- Joins a pump or motor hub to the disc pack of a flexible coupling, and keeps the coupling's middle tube captive if the packs break.
- Datum: shaft axis and the mounting face; depths run inward from it, angles anticlockwise as seen on it.
- Hub: 117 mm spigot, 1.5 mm high, 0.3 mm chamfer; eight 3/8-16 UNC screws on a 184 mm circle, from 22.5 degrees.
- Pack washers seat at 27 mm depth. The pack's bore is 122 mm.
- Four bolts at 0, 90, 180 and 270 degrees on a 160 mm circle: 12.98 mm shanks held with no more than 0.05 mm of play, heads seated at 13.5 mm depth. Heads are 8.2 mm high and 22 mm over corners, with a 0.6 mm radius beneath.
- Four more bolts, midway between, pass freely with 23 mm collars and 27 mm washers.
- The middle tube's 118 mm bore starts at 42 mm depth with a 0.5 mm chamfer. Loose, it can move 8 mm away.
- Four 1/4-20 screws enter from the pack side on the 184 mm circle, at 14 degrees and every 90; they reach 6.4 to 8 mm in.
- 11,750 N m peak; 800 a year, outdoors under a guard.

The captive tube decides the shape: a ring with a sleeve that reaches through the pack. The sleeve is 115 mm across, 1.5 mm clear of the tube's bore, and ends at 54 mm depth. Less the chamfers it overlaps the bore by 11 mm, so 3 mm remains after an 8 mm slide.

The hub recess is 117 mm H7 and 2 mm deep, so the spigot never bottoms. Its edge is broken by only 0.2 mm, which leaves 1.0 mm of land on the spigot. Recess and face are turned in one chucking from heat-treated 42CrMo4 hollow bar.

Bolt heads sit in flat 30 mm pockets with 4 mm round the corners for a socket. The reamed 13 mm holes have a 0.7 mm chamfer there to clear the radius under the head. The free bolts get 30 mm through holes. The hub threads run right through, which makes tapping simple. The small screw holes are opened to 7 mm for the first 15 mm, leaving 12 mm to tap.

The part in build123d (millimetres):

```python
"""Adapter, mounting face up at Z = 27; the pack washers' seat is at Z = 0 and the sleeve reaches down to Z = -27."""

from build123d import *

OUTSIDE_D = 200.2
ADAPTER_T = 27
FLANGE_T = 13.5
EDGE, DEBURR = 0.5, 0.3
BOLTS = 8
BOLT_CIRCLE = 160
BOLT_STEP = 360 / BOLTS
FITTED = BOLTS // 2
FIT_D = 13  # H7, for the bolt's shank; its thread passes freely
CLEAR_D = 30
OUTER_CIRCLE = 184
HUB_SCREW_D = 9.525
HUB_SCREW_ANGLE = BOLT_STEP / 2
SHIP_ANGLE = 14
SHIP_CLEAR_D = 7
BORE = 101
PILOT_D, PILOT_DEPTH = 117, 2  # H7 recess; drawn in, the adapter clears a hub spigot up to 1.5 high
PILOT_EDGE = 0.2
BORE_DEPTH = 47  # from the mounting face to where the bore flares
SLEEVE_D, SLEEVE_L = 115, 27  # guard sleeve; it stays in the spacer at full float with both packs broken
FLARE_D = 112  # at the sleeve's end
FLARE_L = ADAPTER_T + SLEEVE_L - BORE_DEPTH
POCKET_DEPTH = ADAPTER_T - FLANGE_T
SEAT_CHAMFER = 0.7  # clears the radius under a bolt's head
SHIP_RELIEF_DEPTH = 15  # the hole is tapped below this
SHIP_D = 6.35
UP = (Align.CENTER, Align.CENTER, Align.MIN)
DOWN = (Align.CENTER, Align.CENTER, Align.MAX)


def rims(piece, d, *heights):
    """The round edges of one diameter at the given heights."""
    return [e for e in piece.edges().filter_by(GeomType.CIRCLE)
            if abs(2 * e.radius - d) < 0.001 and any(abs(e.arc_center.Z - z) < 0.001 for z in heights)]


with BuildPart() as adapter:
    Cylinder(OUTSIDE_D / 2, ADAPTER_T, align=UP)
    Cylinder(SLEEVE_D / 2, SLEEVE_L, align=DOWN)
    with Locations((0, 0, -SLEEVE_L)):
        Cone(FLARE_D / 2, BORE / 2, FLARE_L, align=UP, mode=Mode.SUBTRACT)
    with Locations((0, 0, ADAPTER_T)):
        CounterBoreHole(BORE / 2, PILOT_D / 2, PILOT_DEPTH)
        with PolarLocations(BOLT_CIRCLE / 2, FITTED):
            CounterBoreHole(FIT_D / 2, CLEAR_D / 2, POCKET_DEPTH)  # reamed for the adapter's bolts
        with PolarLocations(BOLT_CIRCLE / 2, FITTED, BOLT_STEP):
            Hole(CLEAR_D / 2)
        with PolarLocations(OUTER_CIRCLE / 2, BOLTS, HUB_SCREW_ANGLE):
            Hole(HUB_SCREW_D / 2)
        with PolarLocations(OUTER_CIRCLE / 2, FITTED, SHIP_ANGLE):
            CounterBoreHole(SHIP_D / 2, SHIP_CLEAR_D / 2, SHIP_RELIEF_DEPTH)
    for d in (OUTSIDE_D, HUB_SCREW_D, SHIP_CLEAR_D, SHIP_D):
        chamfer(rims(adapter, d, 0, ADAPTER_T), EDGE)
    chamfer(rims(adapter, SLEEVE_D, -SLEEVE_L), EDGE)
    chamfer(rims(adapter, PILOT_D, ADAPTER_T), PILOT_EDGE)
    chamfer(rims(adapter, FIT_D, FLANGE_T), SEAT_CHAMFER)
    chamfer(rims(adapter, CLEAR_D, 0, ADAPTER_T) + rims(adapter, FIT_D, 0) + rims(adapter, BORE, ADAPTER_T - PILOT_DEPTH), DEBURR)

result = adapter.part
```
